- A guard on a robot's turret. It covers the cables where they rise out of the vertical axis, arch over and leave to the side, and it holds the top of the arch.
- Datum: the vertical axis and the turret's machined pad; x forward, y to the left.
- Pad: M6 taps at (-76, -12), (-76, 14) and (-22, -59). The first two screws also hold a 2 mm cable stay, on top of this part.
- The 27 mm bundle comes up at (0, 0) and is tied at (-42, -52), 167 mm above the pad.
- A 38 mm sleeve leaves to the right near x = -88, about 62 mm up. A thinner branch leaves to the rear near y = -38, at a like height.
- A motor fills the space beyond y = 31.
- The turret's shoulder housing stands in front, from about x = 20. Round the pad the casting is up to 9 mm higher than the pad.
- Must bear a hand's push, 100 N.
- Seen from outside; dusty hall.
- Volume: 1,500 a year.

The motor already screens the left side, so the hood has a right wall, a rear wall and a strip of roof. Its front stays open. I bend it from 2.5 mm S235 sheet and powder coat it. It stands 185 mm above the pad, which puts the roof just over the tied bundle. Two slots in the roof take the cable tie.

Both cable exits lie at the right rear corner. One cut there, reaching 98 mm above the pad, lets the sleeve and the branch out together. The rear wall's top edge slopes down toward the motor.

Two feet turn inward under the hood, the rear one with two screw holes and the right one with one. They spread the fixing over both walls, so a push from either side meets a fixed foot. At the top rear corner the roof stops 3.75 mm short of the rear wall, whose top edge lies as far below the roof; this keeps one bend from running into the next.

The part in CadQuery (millimetres):

```python
"""Cable hood. The turret's machined pad lies at z = 450."""

import math

import cadquery as cq

CLEAR = {3: 3.4, 4: 4.5, 5: 5.5, 6: 6.6, 8: 9, 10: 11, 12: 13.5, 16: 18, 20: 22}

J1_MOTOR_Z = 450
HOOD_SCREWS = [(-76, -12), (-76, 14), (-22, -59)]
HOOD_TIE = (-42, -52)
HOOD_T, HOOD_X, HOOD_Y, HOOD_TOP, HOOD_DEPTH = 2.5, (-104, 18), -76, 634, 44
HOOD_FOOT = (-40, -4, -50)  # from, to, its tip


def level(z):
    return cq.Workplane("XY", origin=(0, 0, z))


def side(y):
    """Workplane (x, z) at y; it faces right, toward -y."""
    return cq.Workplane("XZ", origin=(0, y, 0))


def across(x):
    return cq.Workplane("YZ", origin=(x, 0, 0))


def strip(plane, points, thickness, radius):
    """The edge of a sheet with one square bend, along its middle line; radius is that inside the bend."""
    start, corner, end = [cq.Vector(*p) for p in points]
    a, b = start - corner, end - corner
    half = thickness / 2
    centre = radius + half
    outer = centre - (radius + thickness) / math.sqrt(2)
    inner = centre - radius / math.sqrt(2)

    def at(i, j):
        p = corner + a.normalized() * i + b.normalized() * j
        return p.x, p.y

    return (
        plane.moveTo(*at(a.Length, -half))
        .lineTo(*at(centre, -half))
        .threePointArc(at(outer, outer), at(-half, centre))
        .lineTo(*at(-half, b.Length))
        .lineTo(*at(half, b.Length))
        .lineTo(*at(half, centre))
        .threePointArc(at(inner, inner), at(centre, half))
        .lineTo(*at(a.Length, half))
        .close()
    )


(rear, front), (heel, toe, tip), relief = HOOD_X, HOOD_FOOT, 2 * HOOD_T
foot, eave = J1_MOTOR_Z + HOOD_T / 2, HOOD_TOP - relief

walls = strip(
    level(foot + relief), [(front, HOOD_Y), (rear, HOOD_Y), (rear, 24)], HOOD_T, HOOD_T
).extrude(eave - foot - relief)

# the way out for the sleeve and the branch; it also lifts the right wall clear of the casting
way_out = (
    side(-24)
    .polyline([
        (-120, 440), (40, 440), (40, 500), (front, 500), (front, 466),
        (-42, 466), (-46, 510), (-68, 548), (-120, 548),
    ])
    .close()
    .extrude(60)
    .edges(cq.selectors.NearestToPointSelector((front, -54, 466))).fillet(14)
    .edges(cq.selectors.NearestToPointSelector((-46, -54, 510))).fillet(6)
    .edges(cq.selectors.NearestToPointSelector((-68, -54, 548))).fillet(6)
)
slope = (
    across(rear - 5)
    .polyline([(HOOD_Y + HOOD_DEPTH, eave), (24, 570), (40, 570), (40, eave)])
    .close()
    .extrude(10)
)

roof = strip(
    across(rear + relief),
    [(HOOD_Y, eave - relief), (HOOD_Y, HOOD_TOP), (HOOD_Y + HOOD_DEPTH, HOOD_TOP)],
    HOOD_T, HOOD_T,
).extrude(front - rear - relief)
rear_foot = strip(
    side(24), [(rear, foot + 10), (rear, foot), (-68, foot)], HOOD_T, HOOD_T
).extrude(48)
right_foot = strip(
    across(heel), [(HOOD_Y, foot + 20), (HOOD_Y, foot), (tip, foot)], HOOD_T, HOOD_T
).extrude(toe - heel)

screws = level(J1_MOTOR_Z).pushPoints(HOOD_SCREWS).circle(CLEAR[6] / 2).extrude(HOOD_T)
# for a cable tie
tie = (
    level(HOOD_TOP)
    .pushPoints([(HOOD_TIE[0], HOOD_TIE[1] + dy) for dy in (-13, 13)])
    .slot2D(8, 3)
    .extrude(HOOD_T, both=True)
)

result = (
    walls.cut(way_out)
    .cut(slope)
    .union(roof)
    .union(rear_foot)
    .union(right_foot)
    .cut(screws)
    .cut(tie)
)
```
